A robot's elbow turns on two tapered roller bearings that face each other in a hub. This piece goes between their inner rings and sets the play.

Datum: the middle of the hub, on its axis.
- The inner rings have a bore of 50. Their facing ends lie at ±69 nominally, and this varies by some tenths with the bearings.
- The cages may stand out up to 5 from those ends, outside a diameter of 58.
- Between the bearings the hub is as cast: 70 bore in the middle, narrowing to 67 at ±60.
- After the bearings are in, a journal of 50.03 is pushed in from each side to ±63. Its nose tapers to 45. It must find this piece unseen, as it lies loose in the hub.
- A 16 mm rod runs through and clamps everything with 44 kN.
- One per robot, 200 a year.

Two things shape this tube: it carries the clamping force, and it must not drop out of the journals' reach while it lies loose.

It is turned from C45 tube, 139 long, and one end is then faced to suit each pair of bearings, and its bore chamfered again. The model shows the mean length, 138. A tube cut to that at the start would be too short for every pair that needs more, and the clamp would then load the rollers. The faces press on a ring from 51.2 to 56.5 diameter, 448 mm², so 44 kN gives 98 MPa.

The ends are 56.5 across over 6 mm, which keeps them inside the cages once the tube is centred. Between them the tube swells to 63. That belly rests on the cast hub and lets the tube sag by only about 1.9 mm. The journal's nose is 3.1 mm smaller in radius than the tube's mouth, so it always enters and lifts the tube to the axis. Until then the ends, which clear the cages by only 0.75 mm in radius, can sink onto a cage that stands out. So the tube is held up by a bar through its bore while the second bearing goes in.

The bore is 50.2. The journals reach into it at both ends and keep it centred, and the rod passes freely.

The model, in build123d:

```python
"""Elbow spacer, at its mean length."""

from build123d import *

ELBOW_HUB = 89
TAPER_W = 20
HALF_SPACER = [(r, ELBOW_HUB - TAPER_W - back) for r, back in ((31.5, 9), (28.25, 6), (28.25, 0), (25.6, 0), (25.1, 0.5))]
ELBOW_SPACER = [*HALF_SPACER, *((r, -z) for r, z in HALF_SPACER[::-1])]  # its belly keeps it near the axis until the journals' noses pick it up
profile = ELBOW_SPACER

with BuildPart() as piece:
    with BuildSketch(Plane.XZ):
        Polygon(*profile, align=None)
    revolve(axis=Axis.Z)

result = piece.part
```
